In the left front corner of a sewer camera's head, which is hard-anodised aluminium, a block must hold a 10 W halogen bulb and come out with one screw when the bulb is changed; 60 a year. Measured from the niche's inner wall, back wall and roof, the niche is 23 mm wide, 34 mm deep and 47.3 mm high, the lamp's axis stands 11.5 mm out and 18 mm forward, an M3 thread in the back wall sits 9 mm out and 38.8 mm down, and the sealed lead hole sits 7.5 mm out and 28.3 mm down. The block takes a soldered brass cup with a 13 mm spigot 2 mm long, whose 20 mm glass dome stands 23 mm high and is kept on by the roof, and a 9.4 mm ceramic socket with side leads, reaching from 3.5 to 11.5 mm below the cup's shoulder; nothing may pass 74 mm from the head's turning axis, 29 mm inward and 23 mm behind the niche's corner.

The cup is soldered in, and what the bulb's 10 W doesn't shed through the dome must flow into the head, so I take brass: it solders easily, conducts heat and mills quickly. In sewage, brass corrodes bare aluminium that it touches. The niche therefore keeps its hard anodising, and the joint outside the O-ring is laid in insulating jointing compound, anew at each change of bulb.

The roof keeps the dome on, so the block's deck lies 23.3 mm below it, 0.3 mm more than the dome's height. In the deck are the cup's seat and a 9.5 mm bore for the socket. Behind the dome a wall stands 14 mm above the deck. It is hollowed to 10.4 mm radius round the lamp's axis and throws light forward.

The lead enters from the back through a 4.5 mm hole that meets the socket's bore. An O-ring recess round its mouth seals against the niche when the screw is tightened. That screw runs in from the front, with its head sunk in the block. The outer front corner is cut off, which keeps the block within 71 mm of the turning axis.

The part in FreeCAD (millimetres):

```python
"""Left lamp holder."""

import FreeCAD as App
import Part
from FreeCAD import Vector

CLEARANCE = {1.6: 1.8, 2: 2.4, 2.5: 2.9, 3: 3.4, 4: 4.5, 5: 5.5, 6: 6.6, 8: 9}  # ISO 273 medium
COUNTERBORE = {1.6: 3.5, 2: 4.4, 2.5: 5, 3: 6.5, 4: 7.6, 5: 10}
GROOVE = {1.5: (2, 1.15), 2: (2.6, 1.5)}  # O-ring cord: width and depth of its groove
HEAD_X = 52
HEAD_FRONT = -57
NICHE_X = 29
NICHE_Y = -23
LAMP_AT, DOME_D, HOLDER_Z, HOLDER_SCREW, LAMP_WIRE = (40.5, -41), 20, (-29.5, -7.5, 6.5), (38, -23), (36.5, -12.5)
LAMP_WIRE_D = 4.5  # passes a two-way JST SH plug


def drilled(shape, d, depth, at, direction):
    return shape.cut(Part.makeCylinder(d / 2, depth, at, direction))


def counterbored(shape, size, seat, depth, at, direction):
    shape = drilled(shape, COUNTERBORE[size], seat, at, direction)
    return drilled(shape, CLEARANCE[size], depth, at, direction)


CUP_SEAT = (13, 2)
SOCKET_D, SOCKET_Z, HOLDER_SEAT = 9.5, (-11.5, -3.5), 24


def make_left_lamp_holder():
    """A faceted block with seats for lamp cup and socket, and a curved reflector behind them; the origin is on the head's turning axis, 15.8 below the niche's roof, and the front is -y."""
    bottom, deck, top = HOLDER_Z
    x0, y0 = LAMP_AT
    points = [(NICHE_X + 0.2, NICHE_Y), (NICHE_X + 0.2, HEAD_FRONT + 1), (43, HEAD_FRONT + 1), (HEAD_X - 0.3, y0 - 3), (HEAD_X - 0.3, NICHE_Y - 4), (HEAD_X - 3, NICHE_Y)]
    outline = Part.makePolygon([Vector(x, y, bottom) for x, y in points + points[:1]])
    holder = Part.Face(outline).extrude(Vector(0, 0, top - bottom))

    dome = Part.makeCylinder(DOME_D / 2 + 0.4, top - deck, Vector(x0, y0, deck))
    opening = Part.makeBox(40, 40, top - deck, Vector(x0 - 20, y0 + 4 - 40, deck))
    holder = holder.cut(dome.fuse(opening).removeSplitter())

    lamp, down = Vector(x0, y0, deck), Vector(0, 0, -1)
    holder = drilled(holder, *CUP_SEAT, lamp, down)
    holder = drilled(holder, SOCKET_D, -SOCKET_Z[0], lamp, down)

    wire, forward = Vector(LAMP_WIRE[0], NICHE_Y, LAMP_WIRE[1]), Vector(0, -1, 0)
    holder = drilled(holder, LAMP_WIRE_D, NICHE_Y - y0, wire, forward)
    holder = drilled(holder, 8, GROOVE[1.5][1], wire, forward)

    screw, backward = Vector(HOLDER_SCREW[0], HEAD_FRONT, HOLDER_SCREW[1]), Vector(0, 1, 0)
    holder = counterbored(holder, 3, NICHE_Y - HOLDER_SEAT - HEAD_FRONT, NICHE_Y - HEAD_FRONT, screw, backward)
    return holder.removeSplitter()


result = make_left_lamp_holder()
Part.show(result)
```
